You are designing the rear wall of a welded steel head that carries a hollow spindle and its gear drive. The datum is the spindle axis, seen from the front.

- Bearing sleeve: 122.9 mm pilot on the axis.
- Drive line: rises 12 degrees to the right. An idler stud, 16 mm, sits at 90 mm, pressed into the wall and into a boss, 26 mm across and 11 mm long, that is welded to the wall's back. Its gear runs 25 mm behind the wall. A gearbox adapter sits at 136 mm, with a 51.9 mm spigot and four M6 screws on a 75 mm circle.
- Gear guard: three M5 pillars at 98 mm along the line and 38 mm to either side, and at 171 mm on it.
- Cheeks: 8 mm thick, 158 mm over both, with tabs from 51 to 131 mm below the axis.
- Head: from 183 mm below to 72 mm above. The top cover takes M6 screws 72 mm to each side.

The stud sees 3.7 kN, and the gear motor weighs 6 kg. Build rate is 300 a year.

Wall and gear carrier are one plate, so the gear centres do not depend on a bolted or welded joint. The head's rectangle, 158 mm wide, runs on to the right as an ear that ends in a 45 mm radius round the adapter. The ear is cut level with the head's top.

I take 12 mm S235, laser-cut. The cover's M6 threads go into the top edge, and 12 mm leaves 3 mm of steel on each side of them. Between the stud's seat and the adapter's hole 12 mm of plate remains. The plate alone is too thin a seat for the stud: 3.7 kN would press its edge with 320 MPa, and S235 yields at 235. The boss makes the seat 22 mm long and brings that down to 82 MPa.

Notches 8 mm deep take the cheeks' tabs with 0.2 mm of play and locate the plate for welding. Welding moves the holes, so the 123 mm, 52 mm and 16 mm seats are first cut 2 mm small, the last one in the boss too, and are milled afterwards in one set-up. The model shows their finished sizes. The stud's seat is reamed only after that milling, as a reamer follows the hole it finds. Two 6.6 mm holes on a 172 mm circle hold the head for that milling.

The model, in CadQuery:

```python
"""Rear plate. Its ear carries idler, gearbox and guard."""

from math import acos, atan2, cos, degrees, hypot, radians, sin, tan
import cadquery as cq

PIVOT_Z = 217
SPINDLE_Z = 328
TAB_PLAY = 0.2  # of the laser-cut tabs that locate the plates for welding
HEAD_W = 158
HEAD_BOTTOM = 145
HEAD_TOP = 400
WALL_T = 12
CHEEK_T = 8
REAR_TAB = (-20, 60)
TOOLING_HOLE_D, TOOLING_PCD = 6.6, 172  # they hold the welded head while its walls are milled
COVER_SCREW_X = 72
HOUSING_D = 123
MODULE = 2
WHEEL_TEETH = 66
IDLER_TEETH = 24
PINION_TEETH = 22
GEAR_ANGLE = 12  # of the line of centres
IDLER_S = MODULE * (WHEEL_TEETH + IDLER_TEETH) / 2
PINION_S = IDLER_S + MODULE * (IDLER_TEETH + PINION_TEETH) / 2
STUD_D = 16
ADAPTER_SPIGOT_D = 52
GUARD_R = 75.5
GUARD_SMALL_R = 45
PILLARS = ((98, 38), (98, -38), (171, 0))  # along and across the line of centres
FLANGE_PCD = 75
PITCH = {3: 0.5, 4: 0.7, 5: 0.8, 6: 1, 8: 1.25, 10: 1.5, 12: 1.75, 16: 2}
CLEARANCE = {3: 3.4, 4: 4.5, 5: 5.5, 6: 6.6, 8: 9, 10: 11}


def polar(r, angle):
    return r * cos(radians(angle)), r * sin(radians(angle))


def circle_of(diameter, count, start=0):
    return [polar(diameter / 2, start + 360 * k / count) for k in range(count)]


def on_gear_line(along, across=0):
    """x and y from the spindle."""
    return polar(hypot(along, across), GEAR_ANGLE + degrees(atan2(across, along)))


def drill_point(d):
    return d / 2 / tan(radians(59))


def tapped_hole(d, depth):
    """The room of a blind thread, down from y = 0, with three pitches of drilled hole under it."""
    core, drilled = d - PITCH[d], depth + 3 * PITCH[d]
    return (
        cq.Workplane("XY")
        .polyline([
            (0, 0),
            (d / 2, 0),
            (d / 2, -depth),
            (core / 2, -depth),
            (core / 2, -drilled),
            (0, -drilled - drill_point(core)),
        ])
        .close()
        .revolve(360, (0, 0, 0), (0, 1, 0))
    )


def belt_shape(big, small, span):
    """Two circles on the x axis and the tangents between them."""
    turn = degrees(acos((big - small) / span))
    (ax, ay), (bx, by) = polar(big, turn), polar(small, turn)
    return (
        cq.Workplane("XY")
        .moveTo(ax, ay)
        .threePointArc((-big, 0), (ax, -ay))
        .lineTo(span + bx, -by)
        .threePointArc((span + small, 0), (span + bx, by))
        .close()
    )


WALL_TOP, WALL_BOTTOM = HEAD_TOP - SPINDLE_Z, HEAD_BOTTOM - SPINDLE_Z
TOOLING_HOLES = circle_of(TOOLING_PCD, 2, 135)
PINION_AT, IDLER_AT = on_gear_line(PINION_S), on_gear_line(IDLER_S)
ADAPTER_HOLES = circle_of(FLANGE_PCD, 4, 45)
COVER_THREAD_L = 14


def wall_blank(tab):
    """Front or rear wall of the head, about the spindle, notched for the cheeks' tabs."""
    low, high = (z + PIVOT_Z - SPINDLE_Z for z in tab)
    notches = (
        cq.Workplane("XY", origin=(0, (low + high) / 2, 0))
        .rarray(HEAD_W, 1, 2, 1)
        .rect(2 * CHEEK_T, high - low + TAB_PLAY)
        .extrude(WALL_T)
    )
    wall = (
        cq.Workplane("XY")
        .box(HEAD_W, WALL_TOP - WALL_BOTTOM, WALL_T, centered=(True, False, False))
        .translate((0, WALL_BOTTOM, 0))
        .cut(notches)
        .faces(">Z")
        .workplane(origin=(0, 0, 0))
        .hole(HOUSING_D)
        .pushPoints(TOOLING_HOLES)
        .hole(TOOLING_HOLE_D)
    )
    for x in (-COVER_SCREW_X, COVER_SCREW_X):
        wall = wall.cut(tapped_hole(6, COVER_THREAD_L).translate((x, WALL_TOP, WALL_T / 2)))
    return wall


ear = (
    belt_shape(GUARD_R, GUARD_SMALL_R, PINION_S)
    .extrude(WALL_T)
    .rotate((0, 0, 0), (0, 0, 1), GEAR_ANGLE)
    .intersect(
        cq.Workplane("XY")
        .box(HEAD_W, HEAD_W, WALL_T, centered=False)
        .translate((HEAD_W / 2, WALL_TOP - HEAD_W, 0))
    )
)

plate = (
    wall_blank(REAR_TAB)
    .union(ear)
    .faces(">Z")
    .workplane(origin=(0, 0, 0))
    .pushPoints([PINION_AT])
    .hole(ADAPTER_SPIGOT_D)
    .pushPoints([(PINION_AT[0] + x, PINION_AT[1] + y) for x, y in ADAPTER_HOLES])
    .hole(CLEARANCE[6])
    .pushPoints([IDLER_AT])
    .hole(STUD_D)
    .pushPoints([on_gear_line(*p) for p in PILLARS])
    .hole(5)
)

result = plate
```
